- Stiffens the foot of a hanger, where a tube from a wall bracket meets the plate that holds a robot's rail.
- Datum: the tube's axis, on the plate's top face.
- The tube is 40 mm square, so its face stands at 20 mm. It rises 139 mm.
- The plate is 8 mm thick and reaches 80 mm along the rail.
- Rail clips hang from the plate at 55 mm along the rail. Their screws and washers leave 16 mm free on either side of the rail's centreline.
- Load: 700 N of weight through the joint, and rarely 60 N m of rocking along the rail.
- All parts are steel, welded together and coated for damp air.
- 480 a year, two to a hanger.

Between the tube's face and the clip screws lies 35 mm of plate, which would flex when the rail rocks. A web along the rail's centreline bridges it and stays clear of the clip screws.

It is laser cut from 6 mm S235, the same steel as its neighbours, so it welds without trouble and needs no bend. The foot reaches 40 mm from the tube's face and ends 60 mm from its axis, just past the clip screws. It climbs 35 mm up the tube. With one on each side, 60 N m becomes 60 / 0.12 = 500 N at the tips, which is little for this section.

Both tips end in a 5 mm flat instead of a point, since a sharp tip would burn away under the weld.

The inner corner is snipped off by 6 mm along each edge. The weld between tube and plate runs through it, and under a square corner a bead of 4 mm would keep the gusset from seating on both. The gusset's own weld then closes the gap.

CAD program (FreeCAD, mm):

```python
"""Bracket gusset.

x = 0 is the tube's face, 20 from the tube's axis, and y = 0 the plate's top face. y points up, and the thickness runs along z.
"""

import FreeCAD as App
import Part
from FreeCAD import Vector

GUSSET_L, GUSSET_H, GUSSET_T = 40, 35, 6
GUSSET_SNIP = 6  # clears the weld between tube and plate

points = [(GUSSET_SNIP, 0), (GUSSET_L, 0), (GUSSET_L, 5), (5, GUSSET_H), (0, GUSSET_H), (0, GUSSET_SNIP)]
outline = Part.makePolygon([Vector(x, y, 0) for x, y in points + points[:1]])
gusset = Part.Face(outline).extrude(Vector(0, 0, GUSSET_T))

result = gusset
Part.show(result)
```
